- One of two cranks that raise the front of a mower's cutting deck; 800 a year.
- Datum: the frame pivot, with x rearward and z up, deck raised.
- Deck pivot at (251, -40). Both pivots take a bronze bush of 24.06 mm outside diameter, 7 mm long under its flange, whose plain end must stand proud of the crank.
- Actuator and tie-rod pin, 8 mm, at (0, 89). It also passes through a parallel plate further out, and the holes must line up.
- A 22 mm cross tube at (-45, 111) joins this crank to that plate and to the opposite crank.
- An actuator pushes on each crank with 1,500 N on an 88 mm effective lever. If one front corner of the deck catches, the cross tube brings the push of both to that deck pivot: 1,050 N.
- Across a 45° bank, the deck also pushes this pivot sideways with 180 N.
- Turns 33°, slowly, outdoors in wet grass.

All four connections lie in one plane, so a flat plate does the whole job. I laser-cut it from 6 mm S235, which leaves 1 mm of each 7 mm bush standing proud.

- The arm tapers from a 23 mm radius round the frame pivot to 20 mm round the deck pivot, leaving at least 8 mm of steel around the bushes.
- Where the arm leaves the lever it is about 49 mm deep. There 1,050 N × 208 mm gives about 91 MPa, and 180 N × 208 mm across the 6 mm thickness about 127. Together that is 218, a thin margin under the yield of 235, for a corner that catches on the steepest bank.
- A 26 mm hollow joins arm and lever without a sharp corner.
- A lug of 17 mm radius surrounds the cross tube, whose hole is 22.3 mm so that the tube slides in for welding.
- The bush seats are reamed to 24 mm, since a laser edge is too rough for a press fit. The 8.2 mm pin hole is drilled together with the outer plate after welding, which puts the two in line.

The part in build123d (millimetres):

```python
"""Front crank, drawn flat: y here is the brief's z, and z runs through the thickness."""

from math import asin, atan2, cos, dist, pi, sin
from build123d import *

CUT = Mode.SUBTRACT
PLATE = 6
ARM_X, ARM_DROP = 251, 40  # raised, the arms leave the actuators room to reach their switches; the deck swings 62 forward as it drops, and stays behind the bumper
LEVER_R = 89
LIFT_TUBE_AT = (-45, 111)
LIFT_TUBE_D = 22
PIN_HOLE = 8.2
BUSH_SEAT = 24


def tangents(circles):
    """The direction of the straight from each circle (x, y, r) to the next."""
    return [atan2(b[1] - a[1], b[0] - a[0]) + asin((a[2] - b[2]) / dist(a[:2], b[:2])) for a, b in zip(circles, [*circles[1:], circles[0]])]


def on_circle(circle, heading):
    return (circle[0] + circle[2] * sin(heading), circle[1] - circle[2] * cos(heading))


def sweep_angle(circle, before, after):
    return (after - before) % (2 * pi) if circle[2] > 0 else -((before - after) % (2 * pi))


def wrap(*circles):
    """The face inside a band drawn anticlockwise round circles (x, y, r); r < 0 is a hollow, r = 0 a corner."""
    heads, edges = tangents(circles), []
    for k, circle in enumerate(circles):
        before, after = heads[k - 1], heads[k]
        if circle[2]:
            middle = before + sweep_angle(circle, before, after) / 2
            edges.append(Edge.make_three_point_arc(*(on_circle(circle, h) for h in (before, middle, after))))
        edges.append(Edge.make_line(on_circle(circle, after), on_circle(circles[(k + 1) % len(circles)], after)))
    return Face(Wire(edges))


def flat_plate(shape, t, holes=()):
    """A plate on z = 0 with holes (x, y, d)."""
    with BuildPart() as p:
        with BuildSketch():
            add(shape)
            for x, y, d in holes:
                with Locations((x, y)):
                    Circle(d / 2, mode=CUT)
        extrude(amount=t)
    return p.part


ARM_END, ARM_ROOT = (ARM_X, -ARM_DROP, 20), (0, 0, 23)
CRANK_HOLES = [(0, 0, BUSH_SEAT), (ARM_X, -ARM_DROP, BUSH_SEAT), (0, LEVER_R, PIN_HOLE)]

shape = wrap(ARM_ROOT, ARM_END, (48, 46, -26), (0, LEVER_R, 14), (*LIFT_TUBE_AT, 17))

result = flat_plate(shape, PLATE, [*CRANK_HOLES, (*LIFT_TUBE_AT, LIFT_TUBE_D + 0.3)])
```
